Along the top of each side beam of a laser cutting machine's welded steel bed, something has to hold up the inward flange of the side cladding. Measure from the beam's outer face and flat top. The flange's underside lies 30 mm above the top and reaches 39 mm inwards. Its M4 screws stand 23 mm in from the face, at 117.5, 627.5, 1137.5, 1647.5 and 2157.5 mm to each side of mid-length. The beam is 4532 mm long, and sensor leads run along it from 42 mm inwards. People lean on this edge when they load sheet, and panels come off for repair. 600 are needed a year.

The part is a spacer 30 mm high that must also hold threads. Square steel tube of 30 x 30 does both, and it welds straight to the beam, which supports it along its whole length. A leaning person hardly loads it. Sawing to 4532 mm is the only forming step.

The wall follows from the screws. At 4 mm it gives an M4 thread one diameter of engagement, so no nuts are needed inside a tube that nobody can reach into. I tap the ten holes after welding, so that they follow the finished bed and not the tube's position before it.

The tube lies from 8 to 38 mm inside the beam's face. The screws come in the middle of its upper wall, the flange covers it, and 4 mm remains to the sensor leads.

CAD program (CadQuery, mm):

```python
"""Edge tube, in the machine's place: x from the machine's centre line, with the beam's outer face at 1030; y from the beam's mid-length; z from the floor, with the beam's flat top at 670."""

import cadquery as cq

LENGTH = 4700
CORNER = 75
BED_TOP = 670
BED_Y = (84, 4616)
BED_MID = LENGTH / 2
EDGE = 30
EDGE_X = 1007
EDGE_WALL = 4
EDGE_R = 8
SIDE_SPAN = BED_MID - CORNER
SIDE_SCREWS = [k * 510 for k in range(-2, 3)]
SIDE_Y = [BED_MID + s * SIDE_SPAN / 2 + y for s in (-1, 1) for y in SIDE_SCREWS]
SCREW_D = 4


def make_edge_tube():
    span = BED_Y[1] - BED_Y[0]
    middle = (EDGE_X, 0, BED_TOP + EDGE / 2)
    bore = (
        cq.Workplane("XY", origin=middle)
        .box(EDGE - 2 * EDGE_WALL, span, EDGE - 2 * EDGE_WALL)
        .edges("|Y")
        .fillet(EDGE_R - EDGE_WALL)
    )
    edge = (
        cq.Workplane("XY", origin=middle)
        .box(EDGE, span, EDGE)
        .edges("|Y")
        .fillet(EDGE_R)
        .cut(bore)
    )
    # Tapped holes through the top wall
    holes = (
        cq.Workplane("XY", origin=(EDGE_X, 0, BED_TOP + EDGE))
        .pushPoints([(0, y - BED_MID) for y in SIDE_Y])
        .circle(SCREW_D / 2)
        .extrude(-EDGE_WALL)
    )
    return edge.cut(holes)


result = make_edge_tube()
```
